We need the rigid pipe that joins the floating feed hose to the hand valve at the tail of an underwater cleaner. Measure from the valve's rear face, backwards.

The valve has a female G3/8 thread, 12 mm deep, and a 10 mm waterway. A chafing hose of 17 mm bore covers the first 64 mm. A cross handle with a 17.2 mm bore is clamped on at 127 mm. The feed hose, 13 mm bore and 20 mm outside, starts at 241 mm and is held by two ear clamps, the farther one ending about 35 mm along it.

It carries 44 L/min of water at up to 0.55 MPa. Divers steady the machine by the handle, with up to 100 N across the pipe. It lives in sea water with animals, so no copper or zinc.

Bending at the valve decides the section, not pressure. I turn the pipe from 316, 17 mm outside to suit the handle and the chafing hose, with a 10 mm bore that continues the valve's waterway.

The G3/8 thread is 12 mm long and ends in a relief 14.8 mm across and 3 mm wide. That is the weakest place under the handle. The lever is about 125 mm, so 100 N gives 12.5 N m; on a section modulus of 252 mm³ that is 50 MPa, far below what 316 bears.

At 250 mm from the threaded end the pipe steps down to a 13 mm tail, 40 mm long, which leaves room for both clamps. The tail ends in a bead 14.6 mm across. A 3 mm taper lets the hose slide on, and the square back of the bead keeps it from creeping off past the clamps.

The model, in CadQuery:

```python
"""Hose pipe. Z runs backwards from the threaded end, which is screwed 10 mm into the valve: the valve's rear face is at z = 10."""

import cadquery as cq

pipe_d = 17
tail_d = 13
feed_bore = 10
tail_bead, bead_lead, bead_land = 14.6, 3, 1  # a bead on the hose tail, behind which the clamp sits
pipe_length = 250
pipe_tail = 40
pipe_thread = 12
pipe_relief = (14.8, 3)
G38 = 16.66

tip = pipe_length + pipe_tail
relief_end = pipe_thread + pipe_relief[1]

hose_pipe_section = [
    (feed_bore / 2, 0),
    (G38 / 2 - 1, 0),
    (G38 / 2, 1),
    (G38 / 2, pipe_thread),
    (pipe_relief[0] / 2, pipe_thread),
    (pipe_relief[0] / 2, relief_end),
    (G38 / 2, relief_end),
    (pipe_d / 2, relief_end + 1),
    (pipe_d / 2, pipe_length - 0.5),
    (pipe_d / 2 - 0.5, pipe_length),
    (tail_d / 2, pipe_length),
    (tail_d / 2, tip - bead_lead - bead_land),
    (tail_bead / 2, tip - bead_lead - bead_land),
    (tail_bead / 2, tip - bead_lead),
    (tail_d / 2 - 0.4, tip),
    (feed_bore / 2, tip),
]

result = (
    cq.Workplane("XZ")
    .polyline(hose_pipe_section)
    .close()
    .revolve(360, (0, 0), (0, 1))
)
```
